Please design the plate that closes the tensioning end of a belt axis; 200 are needed a year. Take heights from the underside of the 200 × 100 mm beam and widths from its centreline.

The beam has M8 threads at ±75, heights 25 and 75, and 6 mm pins at ±93, height 7, with some scatter in their spacing. A pocket 74 mm wide is open in its end face, from height 68.5 up. In it slides a steel fork that carries the idler, nominally 5 mm short of the end face. The fork has M8 threads at ±14, height 88. The plate must let a fitter draw the fork outward against 11.5 kN, adjust it by 5 mm each way, and lock it.

A housing on the beam offers M6 threads at ±18, height 119. Two buffers with M6 × 8 studs, 25 mm across, sit at ±60, height 135.5, facing the carriage.

The belt's pull reaches this plate through the two M8 tension screws, 5.75 kN each, and the plate has to bridge the 74 mm pocket. From a screw at 14 mm to the pocket's edge at 37 mm the moment is 5,750 × 23 = 132 N m. If only an 80 mm high band carries it, less 22 mm for the counterbores, the stress is about 61 MPa in 15 mm of 6061-T6. That leaves a wide margin.

The tension screws are sunk from outside, where the fitter can reach them. Two M6 threads beside them, at ±28 mm, take set screws that push against the fork and lock it.

The plate is milled to 148 mm high, which just covers the buffers. The beam and housing screws are sunk flush as well. One beam pin has a reamed hole and the other a slot pointing toward it, so scatter in their spacing does no harm.

The model, in build123d:

```python
"""Idler end plate: x across the beam from its centreline, y up from its underside, z outward from its end face."""

from math import radians, tan
from build123d import *

TAP_DRILL = {4: 3.3, 5: 4.2, 6: 5, 8: 6.8}
CLEARANCE = {4: 4.5, 5: 5.5, 6: 6.6, 8: 9}
COUNTERBORE = {5: (9.5, 5.5), 6: (11, 6.5), 8: (14.5, 8.5)}  # diameter, depth
TAP_ROOM = 3  # drilled beyond a blind thread
REAM_ROOM = 1  # drilled beyond a reamed seat
REAM_STOCK = 0.2
DOWEL_D = 6
DOWEL_SOCKET = 9
DOWEL_FIT = 0.02
DOWEL_FREE = DOWEL_D + DOWEL_FIT
DOWEL_SLOT_L, DOWEL_SLOT_W = 8, DOWEL_D + 0.05  # an end plate's second socket, which takes up the scatter of the dowels' distance
BEAM_W = 200
BEAM_H = 100
GRID = 50
OUTER_SLOT_Y = 1.5 * GRID
CORE_HOLES = [(y, z) for y in (-OUTER_SLOT_Y, OUTER_SLOT_Y) for z in (-GRID / 2, GRID / 2)]
BEAM_DOWELS = [(-93, -43), (93, -43)]
END_T, END_H, SHOULDER_ANGLE, SHOULDER_R = 15, 148, 25, 15
SHOULDER_Y = BEAM_W / 2 - (END_H - BEAM_H) * tan(radians(SHOULDER_ANGLE))
BUFFER_D = 25
BUFFER_THREAD = 10
BUFFER_DRILL = 12
BUFFER_Z = END_H - BUFFER_D / 2
IDLER_BUFFER_Y = 60
HEAD = 120
AXIS_Z = END_H - HEAD / 2
TENSION_Y = 14
LOCK_Y = 28
HOOD_SCREW_Y, HOOD_SCREW_Z = 18, 19
DOWNWARD = (Align.CENTER, Align.CENTER, Align.MAX)


def stepped_hole(d, depth, pilot_d, pilot_depth):
    with BuildPart(mode=Mode.PRIVATE) as hole:
        Cylinder(d / 2, depth, align=DOWNWARD)
        Cylinder(pilot_d / 2, pilot_depth, align=DOWNWARD)
    return hole.part


def tapped_hole(d, depth, drilled=None):
    return stepped_hole(d, depth, TAP_DRILL[d], drilled or depth + TAP_ROOM)


def ream_drill(d):
    return round(d - REAM_STOCK, 1)


def reamed_hole(d, depth):
    return stepped_hole(d, depth, ream_drill(d), depth + REAM_ROOM)


def screw_hole(d, through, sunk=None):
    return stepped_hole(COUNTERBORE[d][0], sunk or COUNTERBORE[d][1], CLEARANCE[d], through)


def both_sides(half):
    """An outline that is symmetric about the second axis."""
    return [*half, *[(-u, v) for u, v in reversed(half)]]


def end_plate(outer_z, buffer_y):
    """outer_z: the face that looks away from the beam, 0 or END_T."""
    outward, inward = ((0, 0, 0), (180, 0, 0)) if outer_z else ((180, 0, 0), (0, 0, 0))
    with BuildPart(mode=Mode.PRIVATE) as plate:
        with BuildSketch() as outline:
            Polygon(*both_sides([(BEAM_W / 2, 0), (BEAM_W / 2, BEAM_H), (SHOULDER_Y, END_H)]), align=None)
            fillet(outline.vertices().group_by(Axis.Y)[-1], SHOULDER_R)
        extrude(amount=END_T)
        with Locations(*[Location((y, BEAM_H / 2 + z, outer_z), outward) for y, z in CORE_HOLES]):
            add(screw_hole(8, END_T), mode=Mode.SUBTRACT)
        socket, slot = (Location((y, BEAM_H / 2 + z, END_T - outer_z), inward) for y, z in BEAM_DOWELS)
        with Locations(socket):
            add(reamed_hole(DOWEL_FREE, DOWEL_SOCKET), mode=Mode.SUBTRACT)
        with BuildSketch(slot):
            SlotOverall(DOWEL_SLOT_L, DOWEL_SLOT_W)
        extrude(amount=-DOWEL_SOCKET, mode=Mode.SUBTRACT)
        with Locations(*[Location((y, BUFFER_Z, END_T - outer_z), inward) for y in (-buffer_y, buffer_y)]):
            add(tapped_hole(6, BUFFER_THREAD, BUFFER_DRILL), mode=Mode.SUBTRACT)
    return plate.part


with BuildPart() as plate:
    add(end_plate(END_T, IDLER_BUFFER_Y))
    with Locations((0, AXIS_Z, END_T)):
        with GridLocations(2 * TENSION_Y, 0, 2, 1):
            add(screw_hole(8, END_T), mode=Mode.SUBTRACT)
        with GridLocations(2 * LOCK_Y, 0, 2, 1):
            Hole(6 / 2)
    with Locations((0, BEAM_H + HOOD_SCREW_Z, END_T)), GridLocations(2 * HOOD_SCREW_Y, 0, 2, 1):
        add(screw_hole(6, END_T), mode=Mode.SUBTRACT)

result = plate.part
```
